A backrest is set by a steel arc that swings with it past a sprung locking pin, and this part is the arc's wearing face. Measured from the hinge axis, the arc is a band 56 mm wide on a 208 mm radius. It has ten pin holes 10 degrees apart, each 15 mm radially by 12 mm along the arc, and M5 threads 25, 55 and 85 degrees from the first hole. A bumper with an M5 screw sits on the free tip, 10.5 degrees before the first hole. At the other end the arc is welded to a foot plate whose face lies 49 mm from the axis, square to the radius that stands 22.6 degrees from the first hole, toward the last. The 11 mm pin drags over the face at every adjustment, often wet with sweat. Nothing may stand proud in the pin's path. 600 a year are needed.

A steel pin dragged over powder coat would soon cut through it, and sweat would rust the track. I cover the arc with a laser-cut strip of 3 mm stainless 304, which needs no coating and can be replaced.

The strip is 44 mm wide, so a 6 mm painted border shows on each side of the 56 mm arc. It repeats the ten 15 x 12 mm holes, which leaves 14.5 mm of metal on either side of each. Three countersunk M5 screws hold it, midway between pin holes and sunk so that the pin rides over them. About 6.5 mm of steel remains between a countersink and the next pin hole.

A plain 5.5 mm hole at the tip lets the bumper's screw through to the arc. The other end stops 8 mm short of the foot plate, clear of its weld.

The part in OpenSCAD (millimetres):

```openscad
// Arc trim.

$fn = 96;

RAIL = [40, 80, 2.5];
PLATE = 5;
HEAVY = 8;
TRIM = 3;
TRIM_HOLE = 7;
TRIM_SINK = 11.2;
BEAM_TOP = RAIL[0] / 2;
BUMPER_D = 30;
BUMPER_TIP = 25;
BUMPER_H = 15;
RIVET_HEAD = 1;
HINGE_UP = 80;
SPINE_BACK = HINGE_UP - BEAM_TOP - RIVET_HEAD - BUMPER_H;
ARC_R = 208;
ARC_TRIM_W = 44;
BACK_HOLES = 10;
BACK_STEP = 10;
ARC_PIN = -asin(HINGE_UP / ARC_R);
ARC_TIP = -asin((HINGE_UP + BEAM_TOP + (BUMPER_D + BUMPER_TIP) / 4) / ARC_R);
ARC_SCREWS = [for (k = [2.5, 5.5, 8.5]) ARC_PIN + BACK_STEP * k];
INDEX_L = 15;
INDEX_W = 12;
TIP_HOLE = 5.5;
ARC_STEPS = 180;
eps = 0.01;

function polar(r, angle) = [r * cos(angle), r * sin(angle)];

function arc(r, from, to) =
    [for (i = [0 : ARC_STEPS]) polar(r, from + (to - from) * i / ARC_STEPS)];

module slot(length, width) {
    hull()
        for (x = [-1, 1] * (length - width) / 2)
            translate([x, 0]) circle(d = width);
}

// A band about the hinge axis, from its round tip to a straight end that stops short of the foot plate.
module arc_plate(width, thickness, short) {
    foot = SPINE_BACK + PLATE + short;
    outer = ARC_R + width / 2;
    inner = ARC_R - width / 2;
    tip_steps = $fn / 2;

    linear_extrude(thickness)
        difference() {
            polygon(concat(
                arc(outer, acos(foot / outer), ARC_TIP),
                [for (i = [1 : tip_steps - 1])
                    polar(ARC_R, ARC_TIP) + polar(width / 2, ARC_TIP - 180 * i / tip_steps)],
                arc(inner, ARC_TIP, acos(foot / inner))
            ));
            for (k = [0 : BACK_HOLES - 1])
                rotate(ARC_PIN + BACK_STEP * k)
                    translate([ARC_R, 0])
                        slot(INDEX_L, INDEX_W);
        }
}

// Countersunk at 90 degrees, open to the top of the trim.
module screw_hole() {
    sink = (TRIM_SINK - TRIM_HOLE) / 2;
    translate([0, 0, -eps])
        cylinder(d = TRIM_HOLE, h = TRIM + 2 * eps);
    translate([0, 0, TRIM - sink])
        cylinder(r1 = TRIM_HOLE / 2, r2 = TRIM_SINK / 2 + eps, h = sink + eps);
}

difference() {
    arc_plate(ARC_TRIM_W, TRIM, HEAVY);
    for (a = ARC_SCREWS)
        translate(polar(ARC_R, a)) screw_hole();
    translate(polar(ARC_R, ARC_TIP))
        translate([0, 0, -eps])
            cylinder(d = TIP_HOLE, h = TRIM + 2 * eps);
}
```
